Design the lower half of a 1.4 kg quadcopter's hull; 20,000 a year, flown at 0 to 40 °C. Datum: centre of the joint with the upper half; y to the nose, z up.
Motors: (±123.75,±123.75), z 0, M3 on crossed 16 and 19 mm pairs 45° off the arm; each lifts 10 N. A 7 mm clip turns beneath.
Arms run inward 40° off x. In each, from the motor: lamp board 38 mm, z 0, screws at 19 and 57 mm, over a 28×16 lens at 39.2 mm; controller 42×22, 87 mm, z −7, screws (69,±8); cover bosses (20,±9), (60,±10.5).
Upper half's other bosses: (±38,0), (±28,91); all end at z −2.
Battery: 58 wide, underside z −23, enters from the tail. Hooks at x ±9, z −26.6, pull on y −75.
Supports: battery bay (±35.5,±43) and plug (±18,61.3/72), z −16; transmitter (±18,82), z −17; downward sensor (±13,−45), z −37.
Outside, z −27: skids (±36.3,±53.3/61.3); camera mount (±11,16/46).
Openings below: the downward sensor's eyes, 10 mm at (±7,−65) and 8 mm at (0,−43); the camera's lead (0,22); leads to the aerials and compass in the skids, whose plugs need 4.5 mm (±41.5,±57.3); cooling air for the controllers and the transmitter.

So many supports in one piece, 20,000 times a year, call for a moulding. PC-ABS is tough and holds its shape at 40 °C.

The wall is 1.5 mm. At 10 N of lift the arm's air slots see 0.9 N m, and the floor beside them about 2 MPa, so strength is no problem. Ribs are 1.1 mm thick, to limit sink marks. For the same reason the support posts' screw holes run down to the inside of the floor, which leaves its 1.5 mm. Holes of 5.6 mm would do for the screws, but below them most posts would be solid, over 4 mm thick, for another 2 to 6 mm. Cored right down, the posts have walls no thicker than the floor.

Screws for the cover and motors enter from below through drafted wells, which leaves the top clean. Each motor screw's head bears on a 2.5 mm web. Between the motor bosses a relief of 8.8 mm gives the 7 mm clip 0.9 mm all round.

The battery runs on 1.1 mm rails at x ±27.4, with ramps at the tail. Under their rear part a keel drops to z −46 and houses the downward sensor. Its 2.5 mm rear wall is what the hooks catch. Two ribs brace the battery's plug against the nose, because every insertion pushes on it.

CAD program (CadQuery, mm):

```python
"""Lower shell."""

import math
from functools import cache
import cadquery as cq

MOTOR_OFFSET = 123.75  # 350 mm across the diagonal
ARM_ANGLE = 40
WALL, RIB, DRAFT = 1.5, 1.1, 1
RIDGE_Z, SHOULDER, CHINE_X, LEDGE = 33, (34, 19), 45, (33.5, -27)
TAIL_Y, TAIL_BEVEL, TAIL_FRAME = -84, 3.2, 4
ROOF_FALL_Y = -68  # from here the roof falls to the tail, 5 mm under the rear blades
RIDGE_END_Y, BROW_Y, CHEEK_Y, NOSE, CHIN_Y = 15, 95, 88, (32, 105), 92  # the nose
KEEL_Y, KEEL_X, KEEL_Z = (-77.5, -22), 27, -46
ARM_HALF = ((-15, 14.3), (-88, 18.7))  # half width on the chine, by distance from the motor
ARM_TOP = ((36, 18.2), (108, 7.3))  # height by x
ARM_BOTTOM = ((-15, -11), (-90, -19.7))
ARM_LEAN_UP, ARM_LEAN_DOWN = 0.18, 0.36
POD_R = 18.8
POD_TOP_R = 16.5
POD_TOP = 5.5
POD_DEPTH = 10.5
NOTCH_U, NOTCH_RAMP, NOTCH_DEPTH = (-54, -14), 6, 4.2
LENS_U = -39.2
LENS_SIZE = (28, 16)
PAD_X, PAD_Y = 47.5, (45, 68)  # seats of the skids
ARM_VENT_U, ARM_VENT, ARM_VENT_PITCH, ARM_VENTS = -82, (14, 2), 4.5, 4  # air slots under the speed controller
RAIL_X, RAILS_Y, RAIL_RAMP = 27.4, [(-77.4, -37), (-29, 18), (26, 54)], 8  # leads pass between the rails
AIR_SLOT_W, AIR_SLOT_PITCH, AIR_SLOTS, FLOOR_SLOTS, NOSE_SLOTS = 2, 4.5, 5, (70, 10), (100.4, 4.4)  # y and length in plan; they cool the video transmitter
PIN_DRAFT = 0.6
PILOT, CLEAR, BOSS, WELL, WELL_BOSS = 1.7, 2.4, 4.2, 4.6, 7
SHELL_SEAM = -2  # the upper shell's bosses stand on the lower shell's here
ARM_SCREWS = [(-20, -9), (-20, 9), (-60, -10.5), (-60, 10.5)]
HULL_SCREWS = [(-38, 0), (38, 0), (-28, 91), (28, 91)]
SKID_SCREWS = [(36.3, 53.3), (36.3, 61.3)]
AERIAL_HOLE, AERIAL_HOLE_D = (41.5, 57.3), 4.5  # passes the aerials' U.FL plugs and the compass's four-way JST SUR plug
MOTOR_SCREWS = [(9.5, 45), (8, 135), (9.5, 225), (8, 315)]  # 19 x 16 mm motor pattern, M3
MOTOR_WEB = 2.5
CLIP_ROOM_D, CLIP_ROOM_DEPTH = 8.8, 1.5  # between the motor's bosses, where the shaft's E-clip turns
LAMP_U = -38
LAMP_Z = 0
LAMP_HOLES = [(-19, 0), (19, 0)]
ESC_U = -87
ESC_Z = -7
ESC_HOLES = [(18, -8), (18, 8)]
ESC_RIB_U = -95
VIDEO_Y = 85
VIDEO_Z = -17
VIDEO_HOLES = [(-18, -3), (18, -3)]
SONAR_Y, SONAR_Z, SONAR_HOLES = -53, -37, [(-13, 8), (13, 8)]
SONAR_EYES = [(-7, -12, 10), (7, -12, 10), (0, 10, 8)]
BAY_FOOT_Z = -16
BAY_FOOT = (35.5, 43)
PLUG_Y, PLUG_FOOT_Z, PLUG_X, PLUG_ROWS = 57, -16, 18, (4.3, 15)
PLUG_HOLES = [(x, y) for y in PLUG_ROWS for x in (-PLUG_X, PLUG_X)]
PACK_Z = (-23, 11)
PIVOT_Z = -26.6
HOOK_X = 9
HOOK_W = 7
HOOK_Z = PIVOT_Z
KEEPER_T, KEEPER_TOP = 2.5, HOOK_Z - 0.3  # the keel's rear wall, which the hooks catch
GIMBAL_Y = 31
DOCK_SCREWS = [(x, y) for x in (-11, 11) for y in (-15, 15)]
CONTACT_Y = -9
CORNERS = [(-1, -1), (1, -1), (1, 1), (-1, 1)]  # rear left, rear right, front right, front left
ARMS = [
    cq.Location(cq.Vector(sx * MOTOR_OFFSET, sy * MOTOR_OFFSET, 0), cq.Vector(0, 0, 1), (90 - sx * (90 - ARM_ANGLE)) * sy)
    for sx, sy in CORNERS
]


def tan(degrees):
    return math.tan(math.radians(degrees))


def polar(r, degrees):
    return r * math.cos(math.radians(degrees)), r * math.sin(math.radians(degrees))


def between(pair, x):
    """The value at x on the straight line through two points."""
    (x0, y0), (x1, y1) = pair
    return y0 + (y1 - y0) * (x - x0) / (x1 - x0)


def posts(d, z0, z1, points, draft=0.0):
    """Round posts or holes, d across at z0, which narrow toward z1 by their draft."""
    h, foot, axis = abs(z1 - z0), cq.Vector(0, 0, z0), cq.Vector(0, 0, z1 - z0)
    if draft:
        post = cq.Solid.makeCone(d / 2, d / 2 - h * tan(draft), h, foot, axis)
    else:
        post = cq.Solid.makeCylinder(d / 2, h, foot, axis)
    return cq.Workplane().pushPoints(points).eachpoint(lambda loc: post.moved(loc), True)


def fin(xs, ys, z0, z1, draft=0.5):
    """A rib, pad or slot with these sizes at z0, which narrows toward z1 by its draft."""
    (x0, x1), (y0, y1), lean = sorted(xs), sorted(ys), abs(z1 - z0) * tan(draft)
    return (
        cq.Workplane(origin=((x0 + x1) / 2, (y0 + y1) / 2, z0))
        .rect(x1 - x0, y1 - y0)
        .workplane(offset=z1 - z0)
        .rect(x1 - x0 - 2 * lean, y1 - y0 - 2 * lean)
        .loft(ruled=True)
    )


def both_sides(half):
    """A symmetric outline from its right half, listed from the top down."""
    return [*[(-x, y) for x, y in half if x], *half[::-1]]


def beyond(point, normal):
    """The space in front of a plane, wide enough to trim the whole airframe."""
    return cq.Solid.makeCylinder(1000, 1000, cq.Vector(point), cq.Vector(normal))


def faceted(facets, inside, wall=0.0):
    """The convex body round the point inside, bounded by planes of three points each; with wall, the room in it."""
    body = cq.Workplane().box(500, 500, 500)
    for facet in facets:
        p, q, r = (cq.Vector(*point) for point in facet)
        normal = (q - p).cross(r - p).normalized()
        normal = normal * math.copysign(1, normal.dot(p - cq.Vector(*inside)))
        body = body.cut(beyond(p - normal * wall, normal))
    return body


def across(a, b):
    """The facet through two (y, z) points that runs along x."""
    return (0, *a), (0, *b), (1, *a)


def along(a, b):
    """The facet through two (x, z) points that runs along y."""
    return (a[0], 0, a[1]), (b[0], 0, b[1]), (a[0], 1, a[1])


def paired(facets):
    return [*facets, *[[(-x, y, z) for x, y, z in facet] for facet in facets]]


def four_ways(body):
    front = body.union(body.mirror("YZ"))
    return front.union(front.mirror("XZ"))


def each_arm(body):
    """Copies of a body, drawn round the motor's axis, on every arm."""
    return cq.Workplane().newObject([s.moved(arm) for arm in ARMS for s in body.vals()])


def spot(arm, point):
    """The place in the airframe of a point on an arm."""
    return (arm * cq.Location(cq.Vector(*point))).toTuple()[0]


def on_arms(points):
    """Places in the airframe of (u, v) points on every arm; u runs outward from the motor's axis."""
    return [tuple(spot(arm, p)[:2]) for arm in ARMS for p in points]


def shifted(points, dx, dy):
    return [(x + dx, y + dy) for x, y in points]


def quartered(points):
    return [(sx * x, sy * y) for sx, sy in CORNERS for x, y in points]


SIDES = [((0, RIDGE_Z), SHOULDER), (SHOULDER, (CHINE_X, 0)), ((CHINE_X, 0), LEDGE)]
SHELL_SCREWS = on_arms(ARM_SCREWS) + HULL_SCREWS


def inset_side(side, inset):
    (x0, z0), (x1, z1) = side
    k = inset / math.hypot(x1 - x0, z1 - z0)
    return [(x + (z1 - z0) * k, z - (x1 - x0) * k) for x, z in side]


def tail_outline(inset, bottom):
    """The shield outline of the tail, as (x, z), drawn in by inset and carried down to bottom."""
    roof, upper, lower = (inset_side(side, inset) for side in SIDES)

    def meet(a, b):
        x = (between(b, 0) - between(a, 0)) / (between(a, 1) - between(a, 0) - between(b, 1) + between(b, 0))
        return x, between(a, x)

    return both_sides([(0, between(roof, 0)), meet(roof, upper), meet(upper, lower), (between([p[::-1] for p in lower], bottom), bottom)])


@cache
def fuselage(wall=0.0):
    end_y, lean = TAIL_Y - TAIL_BEVEL, 30 * tan(DRAFT)
    bevels = [((a[0], TAIL_Y, a[1]), (b[0], TAIL_Y, b[1]), (c[0], end_y, c[1])) for a, b in SIDES for c in inset_side((a, b), TAIL_BEVEL)[:1]]
    (ridge, eave), fallen = SIDES[0], inset_side(SIDES[0], TAIL_BEVEL - 0.2)[0]
    bevels.append(((ridge[0], ROOF_FALL_Y, ridge[1]), (eave[0], ROOF_FALL_Y, eave[1]), (fallen[0], end_y, fallen[1])))
    cheek = (CHINE_X, CHEEK_Y, 0), (*NOSE, 0)
    cheeks = [(*cheek, (SHOULDER[0], BROW_Y - 2, SHOULDER[1])), (*cheek, (LEDGE[0], CHEEK_Y - 8, LEDGE[1]))]
    ends = [across((end_y, 0), (end_y + lean, z)) for z in (-30, 30)]
    nose = [across((RIDGE_END_Y, RIDGE_Z), (BROW_Y, SHOULDER[1])), across((NOSE[1], 0), (BROW_Y + 2, SHOULDER[1])), across((NOSE[1], 0), (CHIN_Y + 5, LEDGE[1]))]
    return faceted([*paired([*(along(*side) for side in SIDES), *bevels, *cheeks]), *ends, *nose, along((0, LEDGE[1]), LEDGE)], (0, 0, 0), wall)


@cache
def arm_body(wall=0.0):
    """The front right arm with its lamp notch."""
    placed = lambda facet: [spot(ARMS[2], p) for p in facet]
    (u0, v0), (u1, v1) = ARM_HALF
    sides = [((u0, s * v0, 0), (u1, s * v1, 0), (u0, s * (v0 - 10 * lean), z)) for s in (-1, 1) for lean, z in ((ARM_LEAN_UP, 10), (ARM_LEAN_DOWN, -10))]
    tip = [along((9, 0), (-7, between(ARM_BOTTOM, -7))), along((9, 0), (-7, 6))]
    facets = [*map(placed, [*sides, *tip, along(*ARM_BOTTOM)]), along(*ARM_TOP), along((24, 0), (24, 1))]
    (a, b), low = NOTCH_U, lambda u, up=0: (u, between(ARM_BOTTOM, u) + up)
    notch = [along(low(a, NOTCH_DEPTH), low(b, NOTCH_DEPTH)), along(low(a, NOTCH_DEPTH), low(a - NOTCH_RAMP)), along(low(b, NOTCH_DEPTH), low(b + NOTCH_RAMP))]
    return faceted(facets, (80, 87, 0), wall).cut(faceted(map(placed, notch), spot(ARMS[2], (LENS_U, 0, -30)), -wall))


@cache
def pod(wall=0.0):
    ball = (POD_R**2 + POD_DEPTH**2) / (2 * POD_DEPTH)
    centre, rim = ball - POD_DEPTH, math.sqrt((ball - wall) ** 2 - (ball - POD_DEPTH) ** 2)
    low = polar(ball - wall, -60)
    return (
        cq.Workplane("XZ")
        .moveTo(0, wall - POD_DEPTH)
        .threePointArc((low[0], centre + low[1]), (rim, 0))
        .radiusArc((POD_TOP_R - wall * 0.6, POD_TOP - wall), -12)
        .lineTo(0, POD_TOP - wall)
        .close()
        .revolve(360, (0, 0, 0), (0, 1, 0))
    )


@cache
def keel(wall=0.0):
    """The belly under the battery's rear part, for the downward sensor."""
    (y0, y1), top, taper = KEEL_Y, LEDGE[1], (LEDGE[1] - KEEL_Z) * (CHINE_X - LEDGE[0]) / -LEDGE[1]
    facets = [*paired([along((KEEL_X, top), (KEEL_X - taper, KEEL_Z))]), across((y0, top), (y0 + 1.1, KEEL_Z)), across((y1, top), (y1 - 9, KEEL_Z))]
    return faceted([*facets, along((0, KEEL_Z), (1, KEEL_Z)), along((0, top + 5), (1, top + 5))], (0, -50, -35), wall)


@cache
def skid_seat(wall=0.0):
    z, (y0, y1) = LEDGE[1], PAD_Y
    facets = [along((0, z), (1, z)), along((0, -11), (1, -11)), along((28, 0), (28, 1)), along((PAD_X, z), (PAD_X + 1, z + 16))]
    return faceted([*facets, across((y0, z), (y0 - 1, z + 16)), across((y1, z), (y1 + 1, z + 16))], (40, 55, -20), wall)


@cache
def skin(wall=0.0):
    """The whole airframe as one solid; with wall, the room inside it."""
    return (
        fuselage(wall)
        .union(four_ways(arm_body(wall)))
        .union(four_ways(skid_seat(wall)))
        .union(keel(wall))
        .union(each_arm(pod(wall)))
    )


def tail_opening():
    start = -KEEL_Y[0] + 0.01
    return cq.Workplane("XZ", origin=(0, -start, 0)).polyline(tail_outline(TAIL_FRAME, -60)).close().extrude(100 - start)


def air_slots(y, length, z, height):
    return (
        cq.Workplane(origin=(0, y, z))
        .rarray(AIR_SLOT_PITCH, 1, AIR_SLOTS, 1)
        .slot2D(length, AIR_SLOT_W, 90)
        .extrude(height)
    )


motor, pilots = on_arms([polar(*s) for s in MOTOR_SCREWS]), on_arms(ARM_SCREWS[-1:])  # one boss on each arm locates the upper shell
stands = [(on_arms(shifted(LAMP_HOLES, LAMP_U, 0)), LAMP_Z), (on_arms(shifted(ESC_HOLES, ESC_U, 0)), ESC_Z), (quartered([BAY_FOOT]), BAY_FOOT_Z),
          (shifted(PLUG_HOLES, 0, PLUG_Y), PLUG_FOOT_Z), (shifted(VIDEO_HOLES, 0, VIDEO_Y), VIDEO_Z), (shifted(SONAR_HOLES, 0, SONAR_Y), SONAR_Z)]
back, face, notch = KEEL_Y[0], KEEL_Y[0] + KEEPER_T, HOOK_X + HOOK_W / 2 + 1.5
keeper = [(back, KEEPER_TOP), (face, KEEPER_TOP), (face, KEEPER_TOP - 2), (face + 1.1, KEEL_Z), (back, KEEL_Z)]
floor, brace_y, brace_z = LEDGE[1] + WALL, PLUG_Y + PLUG_ROWS[0], VIDEO_Z - 0.2
ramp = beyond((0, RAILS_Y[0][0], floor), (0, floor - PACK_Z[0], RAIL_RAMP))

# bosses, ribs and the battery's rails
bosses = (
    posts(WELL_BOSS, SHELL_SEAM, -28, SHELL_SCREWS, -PIN_DRAFT)
    .combine()
    .union(posts(WELL_BOSS - 0.4, SHELL_SEAM + 1, SHELL_SEAM, pilots))
    .cut(posts(BOSS + 0.3, SHELL_SEAM, SHELL_SEAM + 1, pilots, -10))
    .union(posts(8.2, 0, -12, motor, -PIN_DRAFT))
)
for points, z in stands:
    bosses = bosses.union(posts(BOSS, z, max(z - 22, KEEL_Z), points, -0.5))
bosses = bosses.union(posts(5, LEDGE[1] + 7.7, LEDGE[1], quartered(SKID_SCREWS), -0.5))
for x in (-RAIL_X, RAIL_X):
    for ys in RAILS_Y:
        bosses = bosses.union(fin((x - RIB / 2, x + RIB / 2), ys, PACK_Z[0] - 0.05, LEDGE[1], -0.5).cut(ramp))
for x in (-PLUG_X, PLUG_X):  # they brace the battery's plug against the nose
    bosses = bosses.union(fin((x - RIB / 2, x + RIB / 2), (brace_y, NOSE[1]), brace_z, LEDGE[1], -0.5))
bosses = (
    bosses
    .union(fin((-SKID_SCREWS[1][0], SKID_SCREWS[1][0]), (brace_y - RIB / 2, brace_y + RIB / 2), brace_z - 2.4, LEDGE[1], -0.5))
    .union(each_arm(fin((ESC_RIB_U - RIB / 2, ESC_RIB_U + RIB / 2), (-20, 20), ESC_Z, -28, -0.5)))
    .union(cq.Workplane("YZ").polyline(keeper).close().extrude(KEEL_X, both=True))
    .intersect(skin(WALL / 2))
)

shell = skin().cut(beyond((0, 0, 0), (0, 0, 1))).cut(skin(WALL)).union(bosses)

# screw wells and pilot holes that open to the outside
shell = (
    shell
    .cut(posts(WELL, SHELL_SEAM - WALL, -30, SHELL_SCREWS, -PIN_DRAFT))
    .cut(posts(6, -MOTOR_WEB, -14, motor, -PIN_DRAFT))
    .cut(posts(2.1, LEDGE[1] - 0.5, LEDGE[1] + 6.5, quartered(SKID_SCREWS), PIN_DRAFT))
    .cut(posts(CLIP_ROOM_D, -CLIP_ROOM_DEPTH, 0, on_arms([(0, 0)]), -DRAFT))
)
for points, z in stands:  # down to the floor's inside, against sink marks
    shell = shell.cut(posts(PILOT, z, z - 22, points, PIN_DRAFT).combine().intersect(skin(WALL)))
shell = (
    shell
    .cut(posts(CLEAR, 0, -5, SHELL_SCREWS))
    .cut(posts(3.4, 1, -4, motor))
    .cut(tail_opening())
    .cut(
        cq.Workplane(origin=(0, (back + face) / 2, KEEPER_TOP))
        .box(2 * notch, KEEPER_T + 2, -20 - KEEPER_TOP, centered=(True, True, False))
    )
)

lens = (
    cq.Workplane(origin=(LENS_U, 0, -2))
    .rect(LENS_SIZE[0] + 0.8, LENS_SIZE[1] + 0.4)
    .extrude(-12)
    .edges("|Z")
    .fillet(2)
)
vents = (
    cq.Workplane(origin=(ARM_VENT_U, 0, -14))
    .rarray(ARM_VENT_PITCH, 1, ARM_VENTS, 1)
    .slot2D(*ARM_VENT, 90)
    .extrude(-8)
)
shell = shell.cut(each_arm(lens)).cut(each_arm(vents))

for x, y, d in SONAR_EYES:  # eyes of the downward sensors
    shell = shell.cut(posts(d + 0.8, KEEL_Z, KEEL_Z + WALL, [(x, SONAR_Y + y)]))

# dock screws, the gimbal's lead, the aerials' leads, air slots
shell = (
    shell
    .cut(posts(CLEAR, LEDGE[1], floor, shifted(DOCK_SCREWS, 0, GIMBAL_Y)))
    .cut(cq.Workplane(origin=(0, GIMBAL_Y + CONTACT_Y, LEDGE[1])).slot2D(10, 4).extrude(WALL))
    .cut(posts(AERIAL_HOLE_D, LEDGE[1], floor, quartered([AERIAL_HOLE])))
    .cut(air_slots(*FLOOR_SLOTS, LEDGE[1], WALL))
    .cut(air_slots(*NOSE_SLOTS, 0, LEDGE[1]))
)

result = shell
```
